This is the sliding half of a football table's keeper rod. It runs through a bearing in the near wall and telescopes over a fixed 10 mm guide rod. Bearing, end bush and the glide on the guide rod's tip will be moulded to suit it.

Measure s from the table's middle towards the handle, rod pushed in. The inner end is at s −304. The near wall's outer face is at s 367. The handle's mouth is at s 415; its blind bore is 111 mm deep, with a 5 mm cross pin 70 mm from the mouth.

A figure at s −87 is keyed by a screw with a 4 mm point, 1.5 mm long, from its back. A stop collar at s 134 has the same screw from below. The bush snaps into a 3.3 mm hole, 7 mm from the end, also below.

Travel is 164.5 mm. Fully out, the handle's middle takes 100 N sideways, 272 mm beyond the wall. Sweaty hands. 4,000 a year.

I choose stock steel tube, S355, 16 x 2 mm, sawn, drilled in a jig, deburred and chromed against sweat and wear. Its 12 mm bore leaves 1 mm all round the guide rod for the bush.

The sideways load bends it most at the wall: 100 N x 272 mm on 275 mm³ is about 99 MPa, against a yield of 355. The collar's hole then lies 69 mm further in and weakens the tube there by a quarter at most, depending on how the rod is turned, which still leaves ample margin.

The length follows from the handle: 304 + 415 + 111 = 830 mm.

The wall matters for the screws too. Their points are 1.5 mm long, so in 2 mm they key the figure and the collar without reaching the bore, where the glide runs. Both holes are 4.1 mm and go through one wall only. The figure's is at 217 mm from the inner end, the collar's at 438 mm and a quarter turn round. The handle's 5 mm hole, at 789 mm, goes right through.

CAD program (CadQuery, mm):

```python
"""Keeper tube. z runs from its inner end (s -304) towards the handle; +X is down and -Y is the figure's back."""

import cadquery as cq

KEEPER = -87
TUBE_D, TUBE_WALL, TUBE_L, TUBE_END = 16, 2, 830, -304
HANDLE_S = 415
HANDLE_PIN = 70
PIN_D = 5
DOG_HOLE = 4.1
COLLAR_W = 12
COLLAR_S = 128
PIP_Z = 7
PIP_HOLE = 3.3

# Place along the tube and size of the holes for the bush's pip and the keeper's collar.
underside_holes = [(PIP_Z, PIP_HOLE), (COLLAR_S + COLLAR_W / 2 - TUBE_END, DOG_HOLE)]

tube = cq.Workplane("XY").circle(TUBE_D / 2).circle(TUBE_D / 2 - TUBE_WALL).extrude(TUBE_L)

man_hole = (
    cq.Workplane("XZ")
    .center(0, KEEPER - TUBE_END)
    .circle(DOG_HOLE / 2)
    .extrude(TUBE_D / 2)
)
tube = tube.cut(man_hole)

for z, d in underside_holes:
    tube = tube.cut(cq.Workplane("YZ").center(0, z).circle(d / 2).extrude(TUBE_D / 2))

pin_hole = (
    cq.Workplane("YZ")
    .center(0, HANDLE_S + HANDLE_PIN - TUBE_END)
    .circle(PIN_D / 2)
    .extrude(TUBE_D, both=True)
)
result = tube.cut(pin_hole)
```
